At a robot's wrist, a reducer sits inside a fork and is driven through its middle by a belt pulley outside. This part ties the reducer's output to the fork's cheek, and carries and seals the pulley's hub.

Heights from the cheek's outer face, outward positive; angles anticlockwise, seen from outside:
- Cheek: aluminium, 12 thick, bore 108, twelve M5 threads on a 121 circle, the first at 0°. The recess round it is 136 across.
- Reducer output: face at −13, twelve M6 threads on a 76 circle, the first at 15°, pilot bore 56, 11.5 deep, with an O-ring at its mouth, and a 5 mm pin hole at radius 44 and 0°.
- Cheek's pin hole: 5 mm, at radius 60.5 and 15°.
- Pulley hub: two bearings 30 x 47 x 9, at −24 to −15 and −7 to 2; shaft seal 28 x 40 x 7, at 3 to 10.
- The pulley begins at 12, the belt's edge at 14.5.

Torque is 300 N m, with peaks of 700. Grease inside, dust outside. Quantity: 60 a year.

Everything here is round and must share one axis, so the part is turned from C45 in two chuckings and then drilled.

A 134 mm flange, 6 mm thick, lies on the cheek. Below it a 107.9 mm spigot enters the cheek's bore, and a 55.96 mm nose enters the reducer's pilot. The nose is the close fit. The wider spigot has more play, so the two don't fight.

Twelve M6 of class 12.9 at about 14 kN each, with friction of 0.12, hold 12 × 14,000 × 0.12 × 0.038 = 766 N m. Twelve M5 of the same class at 10 kN on the larger circle hold 870 N m. Both exceed the 700 N m peak. The M6 heads are sunk 7 mm. The M5 heads end at 11 mm, 3.5 mm under the belt.

The 47 mm bore takes both bearings and stops at a shoulder at 2 mm. From there a 40 mm bore holds the seal, inside a low boss that ends 2 mm short of the pulley. Two pin holes have counterbores for pins with collars.

The model, in build123d:

```python
"""J5 output flange. z = 0 is the cheek's outer face, and +Z points outward.
The values named _Y count outward from the wrist's centre, where that face lies at FLOOR_Y."""

import math
from collections import namedtuple
from build123d import *

LEAD = 0.6  # lead-in chamfer of bores, spigots and shaft ends
SLIP, WIDE_SLIP = 0.04, 0.1  # what a spigot or shaft is under its bore; under a wide, milled one
TIGHT = 0.02
PITCH = {3: 0.5, 4: 0.7, 5: 0.8, 6: 1, 8: 1.25, 10: 1.5, 12: 1.75, 16: 2, 20: 2.5}
TAP_DRILL = {3: 2.5, 4: 3.3, 5: 4.2, 6: 5, 8: 6.8, 10: 8.5, 12: 10.2, 16: 14, 20: 17.5}
FINE_PITCH = {8: 1, 12: 1.5}  # of fine threads; this part has none
CLEAR = {3: 3.4, 4: 4.5, 5: 5.5, 6: 6.6, 8: 9, 10: 11, 12: 13.5, 16: 17.5, 20: 22}
SINK = {3: 6.5, 4: 8, 5: 10, 6: 11, 8: 15, 10: 18, 12: 20, 16: 26, 20: 33}
DRILL_POINT = 140
DOWEL_L = {4: 10, 5: 12, 6: 16, 8: 20, 10: 24, 12: 32}  # of the dowels that clock a flange
PIN_COLLAR, PIN_SINK = 1, 1.5  # how far a shouldered pin's collar stands out, and the depth of its counterbore
Seat = namedtuple("Seat", "at d depth core lift lead", defaults=(0, 0, 0, 0))  # a round face or bore; core: the hole that is there already
Pocket = namedtuple("Pocket", "at w h r depth lift rim", defaults=(0, 0, 0))  # a flat or recess with round corners; rim: only so wide a band holds metal
Bevel = namedtuple("Bevel", "at w h r")  # a chamfer like a lead-in, round the rim of a machined flange or pad
Holes = namedtuple("Holes", "at points d depth kind sink lift port", defaults=("drill", None, 0, 0))  # kind: drill, blind, tap, tap through or ream; port: a fine thread, drilled on through so much wall


def face(normal, x=0.0, y=0.0, z=0.0):
    way = {"+X": (1, 0, 0), "-X": (-1, 0, 0), "+Y": (0, 1, 0), "-Y": (0, -1, 0), "+Z": (0, 0, 1), "-Z": (0, 0, -1)}[normal]
    return Plane((x, y, z), (0, 1, 0) if "X" in normal else (1, 0, 0), way)


def polar(r, angle):
    return r * math.cos(math.radians(angle)), r * math.sin(math.radians(angle))


def ring(r, count, start=0.0):
    return [polar(r, start + 360 * k / count) for k in range(count)]


def bolted(at, points, m, depth, sunk=None, lift=0):
    """Clearance holes for M screws, counterbored if sunk."""
    return Holes(at, points, CLEAR[m], depth, "drill", (SINK[m], sunk) if sunk else None, lift)


def pinned(at, points, d, tight=False, through=None):
    """Reamed holes for half of a dowel, which is pressed into the tight one."""
    return Holes(at, points, d - TIGHT * tight, through or DOWEL_L[d] / 2, "ream")


def shouldered(at, points, d, depth=None):
    """The tight hole of a shouldered pin, whose collar the other flange shuts in."""
    return pinned(at, points, d, True, depth)._replace(sink=(d + 2 * PIN_COLLAR + 1, PIN_SINK))


def seen_from_behind(points):
    return [(x, -y) for x, y in points]


def thread_pitch(holes):
    return (FINE_PITCH if holes.port else PITCH).get(holes.d, 0)


def tap_drill(holes):
    return holes.d - FINE_PITCH[holes.d] if holes.port else TAP_DRILL[holes.d]


def drilled_depth(holes):
    """A blind thread is drilled three pitches deeper; a through hole's drill breaks clear."""
    return max(holes.depth + {"tap": 3 * thread_pitch(holes), "tap through": 0.5, "ream": 1}.get(holes.kind, 0), holes.port + 0.5)


def spun(profile):
    """A solid about Z from a closed (radius, z) profile."""
    return Solid.revolve(Face(Wire.make_polygon([(r, 0, z) for r, z in profile])), 360, Axis.Z)


def oblong(w, h, r):
    """A rectangle with round corners; a slot or a circle if they meet."""
    with BuildSketch() as sketch:
        if w == h == 2 * r:
            Circle(r)
        elif 2 * r >= min(w, h):
            SlotOverall(max(w, h), min(w, h), rotation=90 * (h > w))
        else:
            RectangleRounded(w, h, r)
    return sketch.face()


def cutters(cuts):
    """What the tools take away, as solids."""
    solids = []
    for cut in cuts:
        if isinstance(cut, Seat):
            r, c = cut.d / 2, cut.lead
            mouth = [(r, -c), (r + c, 0), (r + c, cut.lift + 0.01)] if c else [(r, cut.lift + 0.01)]
            solids.append(cut.at.location * spun([(0, -cut.depth), (r, -cut.depth), *mouth, (0, cut.lift + 0.01)]))
        elif isinstance(cut, Pocket):
            solids.append(cut.at.location * Pos(0, 0, -cut.depth) * Solid.extrude(oblong(cut.w, cut.h, cut.r), (0, 0, cut.depth + cut.lift + 0.01)))
        elif isinstance(cut, Bevel):
            rim = lambda grow, z: Pos(0, 0, z) * oblong(cut.w + 2 * grow, cut.h + 2 * grow, cut.r + grow)
            solids.append(cut.at.location * (Solid.extrude(rim(0.8, -LEAD - 1), (0, 0, LEAD + 1.5)) - Solid.extrude_taper(rim(2, -LEAD - 2), (0, 0, LEAD + 3), 45)))
        else:
            r, top, floor = cut.d / 2, cut.lift + 0.01, -drilled_depth(cut)
            core = tap_drill(cut) / 2 if cut.kind == "tap" else r
            wall = [(core, floor), (core, -cut.depth), (r, -cut.depth)] if cut.kind == "tap" else [(r, floor)]
            mouth = [(r, -cut.sink[1]), (cut.sink[0] / 2, -cut.sink[1]), (cut.sink[0] / 2, top)] if cut.sink else [(r, top)]
            hole = spun([(0, floor - core / math.tan(math.radians(DRILL_POINT / 2))), *wall, *mouth, (0, top)])
            solids += [cut.at.location * Pos(*p) * hole for p in cut.points]
    return solids


Turned = namedtuple("Turned", "outside inside", defaults=((),))  # steps of (diameter, from z, to z), rising along Z


def stepped(steps, inward):
    """The (radius, z) line along the steps, with every outer edge chamfered."""
    line, way = [], -1 if inward else 1
    for k, (d, z0, z1) in enumerate(steps):
        before = steps[k - 1][0] if k and steps[k - 1][2] == z0 else None
        after = steps[k + 1][0] if k + 1 < len(steps) and steps[k + 1][1] == z1 else None
        line += [(d / 2 - way * LEAD, z0), (d / 2, z0 + LEAD)] if before is None or (d - before) * way > 0 else [(d / 2, z0)]
        line += [(d / 2, z1 - LEAD), (d / 2 - way * LEAD, z1)] if after is None or (d - after) * way > 0 else [(d / 2, z1)]
    return line


def bore_line(piece):
    """The inside of a turned piece from its lower end up; a blind bore ends flat."""
    low, high, line = piece.outside[0][1], piece.outside[-1][2], []
    steps = [(0, low, piece.inside[0][1] if piece.inside else high)] if not piece.inside or piece.inside[0][1] > low else []
    for step in piece.inside:
        steps += [(0, steps[-1][2], step[1]), step] if steps and steps[-1][2] < step[1] else [step]
    steps += [(0, steps[-1][2], high)] if steps[-1][2] < high else []
    for r, z in stepped(steps, True):
        r = 0 if r <= LEAD else r
        line += [(r, z)] if not line or r or line[-1][0] or z in (low, high) or any(z in s[1:] for s in piece.inside) else []
    return [p for k, p in enumerate(line) if p[0] or k in (0, len(line) - 1) or line[k - 1][0] or line[k + 1][0]]


def turned(piece):
    return spun(stepped(piece.outside, False) + bore_line(piece)[::-1])


Reducer = namedtuple("Reducer", "flange flange_t spigot spigot_h body body_h out out_h bore circle count screw")
REDUCER_J5 = Reducer(164, 28, 124, 8, 136, 37, 100, 39, 41, 150, 16, 5)
FLOOR_Y = 110
J5_SEAT_Y = 58
J5_OUT_Y = J5_SEAT_Y + REDUCER_J5.out_h
J5_OUT_SCREWS = ring(38, 12, 15)
J5_FLANGE_SCREWS = ring(60.5, 12)
J5_FLANGE_BORE = 108
J5_OUT_DOWEL, J5_FLANGE_DOWEL = [(44, 0)], [polar(60.5, 15)]
INPUT_BEARING = (30, 47, 9)
INPUT_BEARING_Y = (86, 103)
J5_SEAL = (28, 40, 7)
J5_SEAL_Y = 113
J5_PILOT = 56
J5_FLANGE_FOOT, J5_FLANGE_FACE, J5_FLANGE_TOP = INPUT_BEARING_Y[0] - FLOOR_Y, J5_OUT_Y - FLOOR_Y, J5_SEAL_Y + J5_SEAL[2] - FLOOR_Y
J5_SHOULDER = INPUT_BEARING_Y[1] + INPUT_BEARING[2] - FLOOR_Y
J5_FLANGE = Turned([(J5_PILOT - SLIP, J5_FLANGE_FOOT, J5_FLANGE_FACE), (J5_FLANGE_BORE - WIDE_SLIP, J5_FLANGE_FACE, 0), (134, 0, 6), (J5_PILOT, 6, J5_FLANGE_TOP)],
                   [(INPUT_BEARING[1], J5_FLANGE_FOOT, J5_SHOULDER), (J5_SEAL[1], J5_SHOULDER, J5_FLANGE_TOP)])
J5_FLANGE_CUTS = [bolted(face("+Z", z=6), J5_OUT_SCREWS, 6, 6 - J5_FLANGE_FACE, 7), bolted(face("+Z", z=6), J5_FLANGE_SCREWS, 5, 6),
                  shouldered(face("-Z", z=J5_FLANGE_FACE), seen_from_behind(J5_OUT_DOWEL), 5, 6 - J5_FLANGE_FACE), shouldered(face("-Z"), seen_from_behind(J5_FLANGE_DOWEL), 5, 6)]
piece = J5_FLANGE
cuts = J5_FLANGE_CUTS

with BuildPart() as ring_:
    add(turned(piece))
    add(cutters(cuts), mode=Mode.SUBTRACT)

result = ring_.part
```
